Inside a wood stove, air for burning the smoke comes up the middle of the back wall and must be led to both sides. Please design the piece that does this.

Datum: the back wall's inner face, on the centre line, level with the floor plate.

- Below: a riser, 70 × 30 mm inside and 33 mm deep outside, ends at height 268 against the wall.
- At each end: a side channel whose face stands at x ±258.5, from height 268 to 360. Its opening reaches 27 mm out from the wall, from height 288 to 340.
- Beneath: firebricks 32 mm thick stand against the wall, up to height 261. Two flat tabs will be welded to your piece to hang just in front of them.
- In front: a loose baffle board, 32 mm thick, must find a stop at heights 329 to 361.

The jets downstream total 910 mm². The piece sits in the fire's heat, and its joints must be tight. 2,000 a year.

The back wall can serve as one side of the duct, so a U open to the wall is enough. It is 3 mm S235, laser cut, bent on the press brake and welded in.

It is 517 mm long, to fit between the side channels, and 92 mm high, to match them. The depth of 33 mm is the brick's 32 plus 1 mm. Flat tabs on its front face therefore hang straight down past the bricks with no bend. The same face stops the baffle over about 25 mm of its thickness.

Air enters through a notch in the lower flange, 66 mm wide and 17 mm deep from the wall. Its 1,120 mm² is more than the 910 mm² of jets, so the jets stay the narrowest passage. The notch lies inside the riser's bore and ends 10 mm short of the bend, so the flange folds without distortion. The ends are open to the side channels.

The model, in OpenSCAD:

```openscad
// Rear channel, placed as in the stove: x = 0 is the centre line, y = 457 the back wall's inner face, z = 92 the top of the floor plate.

$fn = 96;

DUCT = 3;
BOX_X = 298.5;
BOX_Y = 457;
CHANNEL_Z = 360;
CHANNEL_H = 92;
SIDE_DEEP = 40;
REAR_DEEP = 33;
RISER_W = 76;
CHANNEL_X = BOX_X - SIDE_DEEP;
REAR_Y = BOX_Y - REAR_DEEP;
eps = 0.01;

// Section in y and z, its two rear corners rounded by r about shared centres.
module section(r, end_y) {
    bend = 2 * DUCT;
    hull() {
        for (z = [CHANNEL_Z + bend, CHANNEL_Z + CHANNEL_H - bend])
            translate([REAR_Y + bend, z])
                circle(r = r);
        translate([REAR_Y + bend, CHANNEL_Z + bend - r])
            square([end_y - REAR_Y - bend, CHANNEL_H - 2 * (bend - r)]);
    }
}

module channel() {
    translate([-CHANNEL_X, 0, 0])
        rotate([90, 0, 90])
            linear_extrude(height = 2 * CHANNEL_X)
                difference() {
                    section(2 * DUCT, BOX_Y);
                    section(DUCT, BOX_Y + eps);
                }
}

module opening() {
    translate([0, BOX_Y, CHANNEL_Z])
        linear_extrude(height = 20, center = true)
            offset(r = 3)
                offset(delta = -3)
                    square([RISER_W - 10, REAR_DEEP + 1], center = true);
}

difference() {
    channel();
    opening();
}
```
